A connecting rod's eye runs on the end of a small eccentric and must not walk off it. Design the piece that keeps it on.

- Eccentric journal: 23.96 mm diameter, 15.1 long, with an M8 thread in its end face, on the journal's own axis. The thread is 15 deep in a hole 18 deep.
- Rod eye: has a bronze bush, bore 24, outside 28, 15 long.
- The eye needs its 0.1 mm of side play kept.
- The eccentric turns at 14 to 48 rpm, all day. Side force is only what friction causes.
- It is taken off when the bush is changed, with simple tools and from the end.
- Oil and some dust.
- 20 a year.

The cap is a large-headed screw, turned complete from C45 bar: an M8 shank 14 mm long and a head 28 mm in diameter. It seats on the journal's end face, not on the bush, so the 0.1 mm of side play stays whatever the tightening torque.

The head is as wide as the bush. After its 0.5 mm chamfer it still overlaps the bush's end by 1.5 mm all round, which is enough for a force that comes from friction alone. A relief behind the thread lets the face pull down square.

Tightness alone isn't enough to lock the screw. If the eccentric turns clockwise, seen from the head, the eye's rubbing drags the right-hand thread undone, and the eye can then walk off. So the M8 thread is fitted free of oil and with low-strength thread lock, which the tommy bar can still break when the bush is changed. Both threads are then cleaned and get fresh thread lock, which must set before the eccentric turns again.

A 5 mm hole across the head takes a tommy bar, so no flats are needed and the whole piece is made on the lathe but for that one hole. The head is 26 mm long.

The model, in OpenSCAD:

```openscad
// Eccentric cap.

$fn = 96;

eps = 0.01;

edge = 1;            // chamfer at the free end of the cap
shoulder_edge = 0.5; // chamfer at the cap's shoulder

// thread, fitted free of oil and with low-strength thread lock
thread_d = 8;
pitch = 1.25;
start = -14;
lead = 0.75 * pitch;
relief_width = 2.5;
root = thread_d - 1.6 * pitch;

// cap
cap_d = 28;
end = 26;

// tommy bar
bar_d = 5;
bar_z = 8;

module turned() {
    rotate_extrude()
        polygon([
            [0, start],
            // a thread has a lead, and a relief at its shoulder
            [thread_d / 2 - lead, start],
            [thread_d / 2, start + lead],
            [thread_d / 2, -relief_width],
            [root / 2, -relief_width],
            [root / 2, 0],
            [cap_d / 2 - shoulder_edge, 0],
            [cap_d / 2, shoulder_edge],
            [cap_d / 2, end - edge],
            [cap_d / 2 - edge, end],
            [0, end]
        ]);
}

difference() {
    turned();

    // for a tommy bar
    translate([0, 0, bar_z])
        rotate([90, 0, 0])
            cylinder(d = bar_d, h = cap_d + 2 * eps, center = true);
}
```
